The head of a toy dinosaur carries a solar panel, 40 × 26 × 2.6 mm, on two foam pads 1 mm thick, and a child tilts it by hand from rest to 20° nose up; the panel comes soldered by two 0.6 mm leads to a 6 × 15 mm motor with a 4.5 mm shaft, which has to end up below the head. It hinges on a neck 8 mm wide, whose sprung hook takes a 3 mm cross pin and opens to the rear. Measured from the hinge axis, the sloping front of the body offers a rest from 7.0 mm ahead and 8.5 mm below to 7.9 mm ahead and 9.6 mm below, a ridge for the upper stop lies 1.6 to 6.3 mm behind and 4.3 mm below, and a jaw needs the room deeper than 9 mm at the cheeks and, as it shuts, rises to 12.6 mm below the axis at the snout, where it is 32 mm wide; the snout must bear 5 N at 50 °C, and 100,000 are made a year.

A thin ABS shell, injection moulded with 1.2 mm walls, stands the heat and keeps the hinge lightly loaded. It is about 54 mm long and 40 mm wide, enough for a rim round the panel. A solid rim would be up to about 4 mm thick beside and behind the panel, and would sink on its outer face. So it is cored from below, to an outer wall of 1.2 mm and a hidden one of 0.8 mm round the panel. Where the two meet beside the panel's rear half, the crest is still about 2 mm thick, and a faint sink may show there.

The panel drops into a recess with 0.3 to 0.4 mm of play all round. Below it is a 1.2 mm tray for the foam pads. An 8 × 14 mm window in the tray lets the wired motor through, end first, before the panel covers it. Two slits of 0.45 mm pinch the leads, so a tug doesn't reach the solder.

Two ribs, 1.6 mm thick, stand on either side of the neck with the 3 mm pin between them. The same ribs land on the body's sloping front as the lower stop, which keeps that load close to the pin. A beam ties them to the side walls.

At 20° the head's rear rim meets the ridge. A window over the pin lets the mould form it without a slide. The lower rim ends about 8.5 mm below the hinge at the cheeks, above the jaw. At the snout it ends at about 13.2 mm, and the edge of the shut jaw enters the hollow shell by some 0.6 mm.

CAD program (CadQuery, mm):

```python
"""Head."""

from math import atan2, cos, degrees, hypot, radians, sin
import cadquery as cq

VIA = "via"
LEFT, RIGHT = 1, -1


def polar(start, length, angle):
    return start[0] + length * cos(radians(angle)), start[1] + length * sin(radians(angle))


def bearing(start, end):
    return degrees(atan2(end[1] - start[1], end[0] - start[0]))


def span(start, end):
    return hypot(end[0] - start[0], end[1] - start[1])


def seen_from(origin, point, turn=0):
    return polar((0, 0), span(origin, point), bearing(origin, point) - turn)


DRAFT, LEAST_DRAFT = 1.0, 0.7
PLAY = 0.2  # moulded pivots and end float
LEAN = 40  # the body's points are given level; it stands turned nose up by this
CASE_NOSE = -40
LEAD_CLAMP = 0.45  # width of the slits that pinch the leads
NECK = (-40, 16)
NECK_HALF = 4
NECK_PIN_D = 3
HEAD_WALL = 1.2
HEAD_NOSE, HEAD_REAR = -47, 7.2
HEAD_FRONT = [(-44.2, 16.8, 3), (-31, 19.6, 14)]  # half of the plan at the rim
HEAD_STEP = [(-15.6, 18.8), (-15, 19.8)]
HEAD_CORNER = (6.8, 18, 1.5)
HEAD_ROWS = [(-14.5, 0, 0, 0), (-3, 0.25, 0.8, 0.3), (10, 0.7, 3.2, 1.6)]  # height; how far sides, nose and rear lean in
HEAD_RIM = [(-50, -13.3), (-26.3, -13), (-24.9, -11.1, VIA), (-23.6, -12.4), (-21, -12.3, 1), (-17, -8.8, 1.5), (-8.3, -8.1, 1.5), (-3.2, -1, 1.2), (4.5, -2.6, 2), (10, -1.6)]
HEAD_TOP = [(-50, 2.5), (-22.9, 5.8, 1.5), (-20.6, 8.4, 1.5), (-8, 8.5, VIA), (10, 6.8)]
FACET_AT, FACET_LEAN, FACET_RISE = (-41.5, 16.2, 3.5), 24, 4.5  # the bevel above the cheeks
HEAD_EDGE = 0.8
NOSE_POCKET = (-40.8, 1.5)  # cored out ahead of the tray: its rear wall and its roof
RIM_WALL = 0.8  # between the panel's recess and the hollow in the rim; it doesn't show
RIM_CORE = [(-39.7, -3), (-39.6, 2.5), (-22.9, 4.5), (-20.5, 5.7), (-3.5, 7), (6, 6.1), (7, -3)]  # that hollow in the side view; its roof stays at least a wall's thickness under the head's top
PANEL_L = 40
PANEL_W = 26
PANEL_T = 2.6
PANEL_AT, PANEL_SLOPE, PANEL_GAP = (-18.6, 4), 6.5, 0.3  # middle of its back
PANEL_PADS = [(5, -4), (5, 4)]
PAD = (20, 5, 1)
TRAY_T = 1.2
TRAY_WINDOWS = [(-12.6, 12, 22), (-3.6, 2.6, 5), (4, 8, 14), (14.7, 8, 2 * (NECK_HALF + PLAY))]  # middle, length, width
TRAY_UNDER = -PAD[2] - TRAY_T
LEAD_CLIP = (-0.6, 3.2, LEAD_CLAMP)  # a slit in the tray pinches each lead ahead of its pad: middle, length, width
NECK_NOTCH = 1.6
HEAD_REST = [seen_from(NECK, (CASE_NOSE + 0.08, v), LEAN) for v in (3.6, 5)]  # where the head stands on the body's sloping front
HEAD_CHEEK, HEAD_CHEEK_OUTLINE = 1.6, [(-10.3, 3.4), (-10, -7.6), *HEAD_REST, (-3, -2.4), (6.2, -2), (5.6, 5.4)]  # two ribs that carry the hinge pin and are the down stop
HEAD_BEAM = (-9.3, 1.2, 0.4)  # ties the cheeks to the side walls: place, thickness, foot


def outline(points):
    """A face from a list of corners and arc points."""
    runs = zip([points[-1], *points], points, [*points[1:], points[0]])
    edges = []
    for a, b, c in runs:
        if c[-1] == VIA:
            continue
        start, middle, end = (cq.Vector(p[0], p[1], 0) for p in (a, b, c))
        edges.append(cq.Edge.makeThreePointArc(start, middle, end) if b[-1] == VIA else cq.Edge.makeLine(middle, end))
    face = cq.Face.makeFromWires(cq.Wire.assembleEdges(edges))
    for x, y, radius in (p for p in points if len(p) == 3 and p[2] != VIA):
        corner = min(face.Vertices(), key=lambda v: hypot(v.X - x, v.Y - y))
        face = face.fillet2D(radius, [corner])
    return face


def slab(points, z0, z1, taper=0):
    """An outline drawn from z0 to z1; it narrows on the way by the taper."""
    solid = cq.Solid.extrudeLinear(outline(points), cq.Vector(0, 0, z1 - z0), taper)
    return cq.Workplane(obj=solid).translate((0, 0, z0))


def oblong(at, length, width, radius=None):
    """The corners of a rectangle about a point."""
    corners = [(at[0] + i * length / 2, at[1] + j * width / 2) for i, j in ((-1, -1), (1, -1), (1, 1), (-1, 1))]
    return [(*corner, radius) for corner in corners] if radius else corners


def across(points, y0, y1):
    """An outline of the side view (x, z), drawn across the body from y0 to y1."""
    return slab(points, -y1, -y0).rotate((0, 0, 0), (1, 0, 0), 90)


def both_sides(half, front, rear=None):
    """A whole plan from its right half, closed by an arc at the front and an arc or a line at the rear."""
    other = [(p[0], -p[1], *p[2:]) for p in half]
    return [*other, *([(rear, 0, VIA)] if rear is not None else []), *half[::-1], (front, 0, VIA)]


TRAY = cq.Plane(
    origin=(PANEL_AT[0], 0, PANEL_AT[1]),
    xDir=(cos(radians(PANEL_SLOPE)), 0, sin(radians(PANEL_SLOPE))),
    normal=(-sin(radians(PANEL_SLOPE)), 0, cos(radians(PANEL_SLOPE))),
)  # the panel's back


def beneath(offset):
    """All the room beneath a plane parallel to the panel's back."""
    return cq.Workplane(TRAY).workplane(offset=offset).rect(200, 200).extrude(-60)


def facet(side):
    """The plane of the bevel above a cheek; its normal points outward."""
    along = cq.Vector(cos(radians(FACET_RISE)), 0, sin(radians(FACET_RISE)))
    up = cq.Vector(-along.z, 0, along.x)
    normal = cq.Vector(0, -side, 0) * cos(radians(FACET_LEAN)) + up * sin(radians(FACET_LEAN))
    return cq.Plane(origin=(FACET_AT[0], -side * FACET_AT[1], FACET_AT[2]), xDir=along, normal=normal)


def head_body(wall=0):
    """The head's walls, lofted from the rim up; with a wall, the room inside them."""
    plans = []
    for z, lean, nose, rear in HEAD_ROWS:
        front = [(x + (nose + wall) * (k == 0), y - lean - wall, r - wall) for k, (x, y, r) in enumerate(HEAD_FRONT)]
        step = [(x + lean / 2, y - lean - wall) for x, y in HEAD_STEP[:1 if wall else 2]]
        corner = (HEAD_CORNER[0] - rear - wall, HEAD_CORNER[1] - lean - wall, HEAD_CORNER[2] - wall / 2)
        plan = outline(both_sides([*front, *step, corner], HEAD_NOSE + nose + wall, HEAD_REAR - rear - wall))
        plans.append(plan.moved(cq.Location(cq.Vector(0, 0, z))).outerWire())
    body = cq.Workplane(obj=cq.Solid.makeLoft(plans))
    for side in (LEFT, RIGHT):
        body = body.cut(cq.Workplane(facet(side)).workplane(offset=-wall).rect(300, 300).extrude(100))
    return body


def head_room():
    """The room under the tray, in the nose and in the rim."""
    nose = slab(oblong((NOSE_POCKET[0] - 10, 0), 20, 60), -4, NOSE_POCKET[1], DRAFT)
    return head_body(HEAD_WALL).intersect(beneath(TRAY_UNDER).union(nose).union(rim_core()))


def under_rim(reach=60):
    front, rear = HEAD_RIM[0][1], HEAD_RIM[-1][1]
    return across([(-reach, front), *HEAD_RIM, (reach, rear), (reach, -reach), (-reach, -reach)], -reach, reach)


def neck_notch():
    return slab(oblong((HEAD_REAR, 0), 8, 2 * NECK_HALF + 1), -6, NECK_NOTCH, 2 * DRAFT)


def hinge_window():
    """The room over the hinge pin, open through the tray."""
    return slab(oblong((0, 0), NECK_PIN_D + 0.3, 2 * NECK_HALF + 0.9), 7, 0, DRAFT)


def head_ribs():
    """The two cheeks of the hinge, and the beam across them."""
    x, thickness, foot = HEAD_BEAM
    ribs = cq.Workplane()
    for side in (LEFT, RIGHT):
        cheek = slab(oblong((0, side * (NECK_HALF + PLAY + HEAD_CHEEK / 2)), 30, HEAD_CHEEK), 6, -11, LEAST_DRAFT)
        ribs = ribs.add(cheek.intersect(across(HEAD_CHEEK_OUTLINE, -10, 10)))
    beam = slab(oblong((x, 0), thickness, 2 * HEAD_CORNER[1]), 3.4, foot, LEAST_DRAFT).intersect(head_body(HEAD_WALL / 3))
    return beam.union(ribs)


def panel_sides(wall=0):
    """A block as wide and long as the panel's recess; with a wall, it takes in the wall round the recess."""
    middle = PANEL_AT[0] - PANEL_T / 2 * sin(radians(PANEL_SLOPE))
    return slab(oblong((middle, 0), PANEL_L + 2 * (PANEL_GAP + wall) + 0.4, PANEL_W + 2 * (PANEL_GAP + wall) + 0.3, 1 + wall), 10, -1, DRAFT)


def panel_recess():
    return panel_sides().cut(beneath(-PAD[2]))


def rim_core():
    """The hollow in the rim beside and behind the panel. The beam and the cheeks run up through it to its roof, so that the mould draws downward."""
    core = across(RIM_CORE, -25, 25).cut(panel_sides(RIM_WALL))
    core = core.cut(slab(oblong((HEAD_BEAM[0], 0), HEAD_BEAM[1] + 0.2, 60), 10, -1, LEAST_DRAFT))
    for side in (LEFT, RIGHT):
        core = core.cut(slab(oblong((0, side * (NECK_HALF + PLAY + HEAD_CHEEK / 2)), 30, HEAD_CHEEK + 0.2), 10, -1, LEAST_DRAFT))
    return core


head = head_body().cut(across([*HEAD_TOP, (HEAD_TOP[-1][0], 20), (HEAD_TOP[0][0], 20)], -30, 30))
crown = [face for face in head.faces().vals() if face.normalAt().z > 0.6]
crown_edges = [edge for face in crown for edge in face.Edges()]
brim = [edge for edge in crown_edges if sum(edge.isSame(other) for other in crown_edges) == 1]
head = head.newObject([edge for edge in brim if edge.Center().x < 0]).fillet(HEAD_EDGE)
head = head.cut(head_room()).cut(under_rim()).cut(neck_notch()).cut(panel_recess())
for middle, length, width in TRAY_WINDOWS:
    head = head.cut(slab(oblong((PANEL_AT[0] + middle, 0), length, width, 0.8), -3, 8))
for _, y in PANEL_PADS:
    head = head.cut(slab(oblong((PANEL_AT[0] + LEAD_CLIP[0], y), *LEAD_CLIP[1:]), -3, 8))
head = head.union(head_ribs()).cut(hinge_window())
head = head.union(cq.Workplane("XZ").circle(NECK_PIN_D / 2).extrude(NECK_HALF + 1, both=True))

result = head
```
